In a motor's holding brake, a rotating disc is squeezed against a fixed plate; this is that plate. Measure forward from its friction face.

Requirements:
- Take 900 N from the disc's lining, a ring of 76 to 95 mm diameter, and up to 17 Nm of friction torque.
- Rest on three posts, 8 mm across with a 4.3 mm bore, on a 105 mm circle 120 degrees apart. Their ends are level with the friction face. M4 screws pass through them into the magnet behind.
- Let a turning hub of 60 mm diameter through.
- Solder joints of the winding begin 7.7 mm ahead. Keep plate and screws at least 3 mm away from them.
- Stay within 117 mm diameter, as leads pass outside.
- Its flatness affects a working gap of 0.25 mm.
- 4,000 a year.

With 7.7 mm to the solder joints and 3 mm to keep free, plate and screw heads together get 4.7 mm. Raised heads would use most of that, so the M4 screws are countersunk and the plate alone sets the depth.

A countersink for an 8.96 mm head over a 4.5 mm hole is 2.2 mm deep. A 2 mm plate couldn't hold it. At 3.7 mm, 1.5 mm of straight hole is left beneath, and 4 mm stays free in front.

The shape is a plain ring, so it is laser-cut from S235 plate, drilled and countersunk. Both faces are ground, because any waviness would come straight off the 0.25 mm gap. The bore is 62 mm, 1 mm clear of the hub all round. The outside is 116 mm, which leaves 1 mm of metal outside the screw heads.

The part in FreeCAD (millimetres):

```python
"""Brake plate. Z0 is its front face, with the countersinks; the friction face is at Z3.7, and forward is -Z."""

import math
import FreeCAD as App
import Part
from FreeCAD import Vector


def polar(radius, angle):
    return radius * math.cos(math.radians(angle)), radius * math.sin(math.radians(angle))


def swung(points, angle):
    c, s = polar(1, angle)
    return [(x * c - y * s, x * s + y * c) for x, y in points]


def around(points, count):
    return [p for k in range(count) for p in swung(points, 360 * k / count)]


CLEARANCE = {3: 3.4, 4: 4.5, 5: 5.5, 6: 6.6}
SUNK_HEAD = 8.96  # ISO 10642 M4
BRAKE_D = 116
BRAKE_BORE = 62
BRAKE_TURN = -20
BRAKE_CIRCLE = 105
BRAKE_PLATE_T = 3.7
SPACERS = around([polar(BRAKE_CIRCLE / 2, BRAKE_TURN + 30)], 3)

part = Part.makeCylinder(BRAKE_D / 2, BRAKE_PLATE_T)
part = part.cut(Part.makeCylinder(BRAKE_BORE / 2, BRAKE_PLATE_T))

sink_depth = (SUNK_HEAD - CLEARANCE[4]) / 2  # 90 degree countersink
for x, y in SPACERS:
    part = part.cut(Part.makeCylinder(CLEARANCE[4] / 2, BRAKE_PLATE_T, Vector(x, y, 0)))
    part = part.cut(Part.makeCone(SUNK_HEAD / 2, CLEARANCE[4] / 2, sink_depth, Vector(x, y, 0)))

result = part
Part.show(result)
```
